A beam rises along two columns in a storage robot. Should its drive overrun, a rubber buffer at the top of each column stops it. This part holds that buffer.

- Column: aluminium, 40 mm wide, with two M5 threads in its face, 7 deep, 6 either side of the middle and 1,790 above the floor. A guide rail on the same face ends at 1,770.
- Buffer: 30 mm across, 30 long, with an M6 stud 8 long. It points down, its seat at 1,772.
- It must meet the edge of an 8 mm plate whose mid-plane is 32 mm out from the column's face.
- Worst load: the drive's full 600 N upwards on one buffer.
- Indoors, dry; 300 a year.

The buffer has to work end-on, so something solid must reach out over the plate's edge. I use a plain block of 6061, sawn from 30 x 40 flat bar to 43 mm. Nothing in the task needs milling.

An M6 hole in the underside, 32 mm from the column, puts the buffer's middle over the plate. It is 10 deep for the 8 mm stud.

Two 5.5 mm holes run the full 43 mm to the column's threads, so M5 x 50 screws use all 7 mm of them. They lie 18 above the underside, which keeps them 5 mm clear of the end of the M6 hole.

Under 600 N the block tries to roll about its top edge: 600 x 32 = 19 N m, over the 22 mm from that edge to the screws, is 870 N, or 435 N a screw. M5 carries that easily. Tumbling breaks the sawn edges.

The model, in CadQuery:

```python
"""Buffer block. Stands out from a column, and holds a buffer end-on to the rising beam.
The origin lies on the column's face at the block's middle height, 20 above its underside: 1,792 above the floor."""

import cadquery as cq

SIDES = (-1, 1)
CLEAR = {3: 3.4, 4: 4.5, 5: 5.5, 6: 6.6, 8: 9, 10: 11}
RAIL_HEIGHT = 28
END_PLATE_T = 8
BUFFER_BLOCK, BUFFER_BLOCK_SCREWS = (30, 43, 40), [(s * 6, 18) for s in SIDES]  # above each rail's end
TOP_BUFFER_OFF = RAIL_HEIGHT + END_PLATE_T / 2


result = (
    cq.Workplane("XY")
    .box(*BUFFER_BLOCK, centered=(True, False, True))
    .copyWorkplane(cq.Workplane("XZ", origin=(0, 0, -BUFFER_BLOCK[2] / 2)))
    .pushPoints(BUFFER_BLOCK_SCREWS)
    .hole(CLEAR[5])
    .copyWorkplane(cq.Workplane("XY", origin=(0, TOP_BUFFER_OFF, -BUFFER_BLOCK[2] / 2)))
    .circle(6 / 2)
    .cutBlind(10)  # M6
)
```
